Design the link between a ball nut and the vertical slide that carries a camera.

All sizes are from the screw axis and the seat of the nut's flange.

- The nut has a 24 mm body reaching 30 mm past its flange, and four 4.5 mm holes for M4 screws on a 32 mm circle at 45°.
- The nut must be free to find its own centre by 0.25 mm every way before it is tightened.
- The slide's flat back lies 24 mm in front of the axis. It is 14 mm plate and may be drilled; screws can be reached only from its front.
- Behind the axis there are 22 mm to a fixed wall, and 45 mm to each side.
- Peak thrust is 1,070 N, up or down.
- One per machine, 200 machines a year.

A plain block does this job: 48 mm wide, 30 mm long, from the slide's back to 17 mm behind the axis. That leaves 5 mm to the fixed wall and 4.5 mm of metal behind the bore.

The bore is 25 mm for a 24 mm nut, which leaves 0.5 mm all round, so only the screws in their 4.5 mm holes limit the float, to 0.25 mm. Four M4 threads, 12 mm deep, hold the flange once it has centred.

Since the screws come through the slide from the front, the block has the threads: four M5, 10 mm deep, 18.5 mm either side of the axis, where they miss the bore by 7.6 mm. At about 6 kN each and a friction of 0.15 they hold 4 x 6,000 x 0.15 = 3.6 kN, well above 1,070 N, so I need no dowels.

The flange's seat must be square to the mounting face, or the nut binds; the bore stands clear of the nut and doesn't guide it. I mill both faces in one set-up from 6061 bar.

CAD program (CadQuery, mm):

```python
"""Z nut housing.

The origin lies on the screw axis, in the seat of the nut's flange. In the machine z points down, along the nut's body,
and y points forward, to the slide; so DOWN here is the machine's up, and BACK its front.
"""

import cadquery as cq

SIDES = (-1, 1)
LEAD_IN = 0.5
PITCH = {2.5: 0.45, 3: 0.5, 4: 0.7, 5: 0.8, 6: 1, 8: 1.25, 10: 1.5, 12: 1.75, 16: 2}
NOSE_Y = 223
GUIDE_H = 28
DATUM = 2  # height of the shoulder that a rail or block lies against
NUT_D = 24
NUT_PCD = 32
NUT_BORE = NUT_D + 1  # the nut floats in its housing, and its screws are tightened last, once the axis has centred it
HOUSING_L = 30
HOUSING_BACK = 17
HOUSING_SCREW_Y = 18.5
HOUSING_SCREW_Z = (7, 23)
Z_HOUSING_W = 48
SMALL = dict(axis=22)
LANE_H = GUIDE_H - DATUM
Z_BASE_T = 38
Z_FLOOR = 18
Z_RIB_Y = NOSE_Y - Z_BASE_T
SLIDE_BACK = Z_RIB_Y - LANE_H

Z_HOUSING_TOP = NOSE_Y - Z_FLOOR - SMALL["axis"] - SLIDE_BACK


def tapped(body, mouths, size, depth):
    """Blind threads, drilled three pitches deeper than they are tapped."""
    thread = mouths.circle(size / 2).extrude(depth)
    drill = mouths.circle((size - PITCH[size]) / 2).extrude(depth + 3 * PITCH[size])
    return body.cut(thread).cut(drill)


Z_HOUSING_HOLES = [(s * HOUSING_SCREW_Y, z) for s in SIDES for z in HOUSING_SCREW_Z]

housing = (
    cq.Workplane("XY", origin=(0, -HOUSING_BACK, 0))
    .box(Z_HOUSING_W, HOUSING_BACK + Z_HOUSING_TOP, HOUSING_L, centered=(True, False, False))
    .faces("<Z")
    .workplane(origin=(0, 0, 0))
    .hole(NUT_BORE)
    .faces("<Z")
    .edges("%CIRCLE")
    .chamfer(LEAD_IN)
)
housing = tapped(housing, cq.Workplane("XY").polarArray(NUT_PCD / 2, 45, 360, 4), 4, 12)
housing = tapped(housing, cq.Workplane("XZ", origin=(0, Z_HOUSING_TOP, 0)).pushPoints(Z_HOUSING_HOLES), 5, 10)

result = housing
```
